To bring a swivel unit to its middle position, a piston strokes 10.5 mm and pushes a rack ahead of it. It runs in a 14 mm bore and its stem in an 8 mm bronze guide. Count from the bore's floor, where its rear rests: the stem's front end lies at 22.5 mm and takes a cap with an M6 × 0.5 shank 6 mm long, screwed in with thread sealant. A fixed adjuster rises from the floor on the axis, with a 3 mm shank and a head 5 mm across whose underside stands at 12.5 mm; it must catch the piston from inside and is fitted through the open stem. Air at up to 8 bar, sometimes moist, enters through a 0.4 mm hole in the floor, 5.25 mm off the axis. The piston pushes with 123 N and may hit the adjuster with about 490 N. Quantity: 1,200 yearly.

Moist air and a sliding stem call for a metal that needs no coating, so the piston is 303 stainless, turned, drilled and tapped in one chucking.

Stem and head measure 7.95 and 13.95 mm, each with 0.05 mm of play. The head is 5 mm long and carries one lip seal in an 11 mm groove, since air drives it one way only. Behind it a 9 mm tail rests on the floor. The air hole lies outside the tail and stays open.

The inside is bored to 5.5 mm, which passes the 5 mm adjuster head and is also the core of the cap's thread. The bore stops 2 mm before the rear face. Only a 3.2 mm eye goes through, so the adjuster's head catches that wall. A hit of 490 N shears it with 490 / (π × 5 × 2) = 16 MPa.

Round the M6 thread the stem keeps nearly 1 mm of wall. The eye lets air into the hollow stem, so the sealant on this thread must hold the full 8 bar.

The part in FreeCAD (millimetres):

```python
"""Stop piston."""

import FreeCAD as App
import Part
from FreeCAD import Vector

BORE = 14
PLAY = 0.05                     # running and spigot fits, off the shaft
LEAD_IN = 0.3
RIGHT = 33
CYLINDER_DEPTH = 23
RACK_RIGHT = 21.5
SEAL_W = 1.9
SEAL_ROOT = 11
MIDDLE_STROKE = 10.5            # drawn back, the cap keeps 0.75 from a rack whose stop is opened by 3 degrees
STEM_BORE = 8
CAP_HEAD, CAP_SHANK, CAP_THREAD, CAP_PITCH = 1.5, 6, 6, 0.5
STOP_PISTON_L = RIGHT + CYLINDER_DEPTH - RACK_RIGHT - MIDDLE_STROKE - CAP_HEAD
STOP_HEAD_L, STOP_TAIL_L, STOP_TAIL_D, STOP_SEAL_AT = 5, 1.8, 9, 4      # from the rear face
STOP_WALL, STOP_EYE = 2, 3.2


def turned(points):
    """A turned shape about Z, from (diameter, z) corners."""
    corners = [Vector(d / 2, 0, z) for d, z in points]
    face = Part.Face(Part.makePolygon(corners + corners[:1]))
    return face.revolve(Vector(0, 0, 0), Vector(0, 0, 1), 360)


def band(inner, outer, middle, width):
    """A groove or plain ring."""
    return turned([(inner, middle - width / 2), (outer, middle - width / 2), (outer, middle + width / 2), (inner, middle + width / 2)])


def stop_piston_outline():
    """From the stem's end at z = 0 to the rear face."""
    stem, head, c = STEM_BORE - PLAY, BORE - PLAY, LEAD_IN
    rear = STOP_PISTON_L - STOP_TAIL_L
    front = rear - STOP_HEAD_L
    return [(stem - 0.2, 0), (stem, 0.2), (stem, front), (head - 2 * c, front), (head, front + c), (head, rear - c), (head - 2 * c, rear), (STOP_TAIL_D, rear), (STOP_TAIL_D, STOP_PISTON_L)]


part = turned([(STOP_EYE, 0), *stop_piston_outline(), (STOP_EYE, STOP_PISTON_L)])
part = part.cut(band(SEAL_ROOT, BORE, STOP_PISTON_L - STOP_SEAL_AT, SEAL_W))
part = part.cut(Part.makeCylinder((CAP_THREAD - CAP_PITCH) / 2, STOP_PISTON_L - STOP_WALL))
part = part.cut(Part.makeCylinder(CAP_THREAD / 2, CAP_SHANK + 1))

result = part
Part.show(result)
```
